On the outside of an exoskeleton's knee drive, a bearing of 40 mm outside diameter lies flush in a 56 mm boss and has to be kept there. The boss's face is the datum; it has four M3 threads on a 47 mm circle. Through the bearing comes a turning hub with a 28 mm lock nut, 5 mm high, and the hub ends 6.5 mm above the face. A coupling 14 mm across turns from 12 mm upward. On top of the new piece stands an encoder's tubular stand-off, 56 mm outside and 38 mm inside, which has to be centred on the hub's axis and shares the same four screws. Five a year; grease inside, dry room outside.

The cap holds the bearing and carries the encoder, so both its faces should run true to one axis. It is turned from 6061 bar, and its four 3.4 mm holes are drilled in a jig.

The bore is 35 mm. That covers the outer 2.5 mm of the bearing all round, enough to hold the outer ring, and passes the 28 mm nut with 3.5 mm to spare. The outside matches the boss at 56 mm.

The body is 8 mm thick, so the hub's end lies 1.5 mm below its top and the coupling starts 4 mm above it. A spigot of 37.94 mm rises 1.5 mm into the stand-off's bore and centres it on the cap. The cap has no register in the boss, so it is set true to the hub before the screws are tightened. The screws pass through stand-off and cap into the boss, so the cap needs no threads.

CAD program (CadQuery, mm):

```python
"""Bearing cap. z runs outward along the hub's axis; the boss's face lies at z = 79."""

import cadquery as cq

CLEAR = {3: 3.4, 4: 4.5, 5: 5.5}
B3203 = (17, 40, 17.5)
CASE_DEPTH = 66
COVER_Z = 21
BOSS_D = 56
BOSS_Z = 79
BOSS_R = 23.5
CAP_Z = COVER_Z + CASE_DEPTH
STANDOFF_BORE = 38

cap = (
    cq.Workplane("XY", origin=(0, 0, BOSS_Z))
    .circle(BOSS_D / 2)
    .extrude(CAP_Z - BOSS_Z)
    .faces("<Z").edges().chamfer(0.8)
    .faces(">Z").edges().chamfer(0.3)
)
cap = (
    cap.faces(">Z").workplane()
    .circle(STANDOFF_BORE / 2 - 0.03)
    .extrude(1.5)
    .faces(">Z").edges().chamfer(0.3)
)
cap = (
    cap.faces(">Z").workplane()
    .hole(B3203[1] - 5)
    .polarArray(BOSS_R, 45, 360, 4)
    .hole(CLEAR[3])
)

result = cap
```
